- Joins the blade disc of a robot mower to its motor, at 4,100 rpm.
- Datum: the motor's mounting face; depths are along the shaft, downward.
- Shaft: 8 mm, end at depth 22. Flat (7 mm across) over the last 13 mm. M4 thread in the end, 7 deep.
- Disc: seats at depth 25, centre hole 16.1, three 4.5 mm holes on a 35 mm circle.
- Housing above: a seal boss 20.4 to 21 mm across ends at depth 6.8. Round it the housing lies at depth 4.5, out to radius 14.6. Fins beyond radius 26 reach depth 14, with a gap at the front for a key. The heads of four motor screws, 7 mm across on a 38 mm circle, reach depth 8.
- Torque 0.27 N m peak; 44 N sideways if a blade is lost.
- Wet grass is thrown at the seal and must be kept off it.
- The disc must run true; 20,000 a year.

Running true decides the process. Bore, disc seat and spigot are turned in one set-up from aluminium bar, so they share one axis.

The 8 mm bore is reamed and ends in a floor at depth 22. An M4 screw from below draws that floor against the shaft's end, which fixes the height and holds the hub on. The floor is 5.5 mm thick, so an M4 x 12 with a 1 mm washer gets 5.5 mm of thread. The torque is only 0.27 / 0.004 = 68 N at the shaft's surface, and a set screw on the flat, at depth 13, takes it. It faces the gap in the fins.

The flange is 44 mm across and 7 thick, with three M4 threads for the disc. The 16 mm spigot centres it.

Against thrown grass, the hub's top has a recess 22.5 mm across and 2 deep that reaches 1.3 mm up round the seal boss. The narrow bend keeps most of the wet off the lip.

The model, in CadQuery:

```python
"""Cutter hub. z points up along the shaft, x to the front; the motor's mounting face is at z = 73."""

import cadquery as cq

WALL = 3  # the housing's floor, on which the motor is mounted
PASS = {2.9: 3.3, 3.5: 4, 4: 4.5, 4.2: 4.8}  # holes that screws pass through
SHAFT = 8
CUP_Z = (70, 134)
BLADE_SHAFT_L = 22
HUB_Z, HUB_FLANGE, HUB_BOSS, HUB_SPIGOT, HUB_PCD, HUB_SET_Z = (45.5, 48, 55, 67.5), 44, 27, 16, 35, 60
HUB_BREAK, HUB_UNREAMED = 0.5, (7.8, 0.5)  # the floor of the bore, where the reamer stops short: diameter, depth
HUB_CUP = (22.5, 2)  # the labyrinth round the seal's boss: diameter, depth
MOTOR_FACE_Z = CUP_Z[0] + WALL
HUB_FLOOR_Z = MOTOR_FACE_Z - BLADE_SHAFT_L

(spigot, low, flange, top), (cup_d, cup_h), c = HUB_Z, HUB_CUP, HUB_BREAK
unreamed_d, unreamed_h = HUB_UNREAMED

hub = (
    cq.Workplane("XZ")
    .polyline([
        (PASS[4] / 2, spigot),
        (HUB_SPIGOT / 2 - c, spigot),
        (HUB_SPIGOT / 2, spigot + c),
        (HUB_SPIGOT / 2, low),
        (HUB_FLANGE / 2, low),
        (HUB_FLANGE / 2, flange - c),
        (HUB_FLANGE / 2 - c, flange),
        (HUB_BOSS / 2, flange),
        (HUB_BOSS / 2, top - c),
        (HUB_BOSS / 2 - c, top),
        (cup_d / 2, top),
        (cup_d / 2, top - cup_h),
        (SHAFT / 2 + c, top - cup_h),
        (SHAFT / 2, top - cup_h - c),
        (SHAFT / 2, HUB_FLOOR_Z + unreamed_h),
        (unreamed_d / 2, HUB_FLOOR_Z + unreamed_h),
        (unreamed_d / 2, HUB_FLOOR_Z),  # the end screw draws this floor against the shaft
        (PASS[4] / 2, HUB_FLOOR_Z),
    ])
    .close()
    .revolve(360, (0, 0, 0), (0, 1, 0))
)

flange_holes = (
    cq.Workplane("XY", origin=(0, 0, low))
    .polarArray(HUB_PCD / 2, 60, 360, 3)
    .circle(4 / 2)  # M4
    .extrude(flange - low)
)
set_screw_hole = (
    cq.Workplane("YZ", origin=(0, 0, HUB_SET_Z))
    .circle(4 / 2)  # M4, for the set screw
    .extrude(HUB_BOSS)
)

result = hub.cut(flange_holes).cut(set_screw_hole)
```
